At the back of a robot's base, a flat connector plate of 200 × 168 mm is screwed metal to metal onto a cast frame, and this part makes that joint tight to IP65 against paint mist and wash water. From the centre of the frame's opening, which is 166 × 134 mm with 14 mm corners, a groove 1 mm deep reaches out to 178 × 146 mm with 20 mm corners; the plate's M5 screws stand outside it, at 0 and ±93 mm across and ±77 mm up. The plate comes off whenever the battery behind it is changed, and the yearly need is 300.

The groove fixes the squeezed thickness at 1 mm, because the plate seats on metal. Closed-cell foam 1.5 mm thick is then squeezed by a third, however hard the screws are tightened, and its closed cells don't soak up water.

The ring measures 177.4 × 145.4 mm outside, 0.3 mm short of the groove on each side, so that it drops in without buckling. Its inner edge follows the opening, which leaves a band 5.7 mm wide. The screws lie outside, so the band has no holes.

An adhesive back holds it in the frame while the plate is off. It is laser-cut from sheet, since 300 a year don't call for a cutting die.

The part in CadQuery (millimetres):

```python
"""Connector gasket. The origin lies on the groove's floor, 92 mm below the centre of the frame's opening; y points up and z out towards the plate."""

import cadquery as cq

FOAM = 1.5
REBATE = 6
PLATE_Z0 = 8
BOX_W = 200
BOX_Z = 176
BOX_WALL = 17

PANEL_SIZE, PANEL_MIDDLE = (BOX_W, BOX_Z - PLATE_Z0), (0, (BOX_Z + PLATE_Z0) / 2)


def box_opening(thickness, grow=0):
    w, h = (size - 2 * (BOX_WALL - grow) for size in PANEL_SIZE)
    return (
        cq.Workplane("XY")
        .center(*PANEL_MIDDLE)
        .rect(w, h)
        .extrude(thickness)
        .edges("|Z")
        .fillet(14 + grow)
    )


outline = box_opening(FOAM, REBATE - 0.3)
opening = box_opening(FOAM)

result = outline.cut(opening)
```
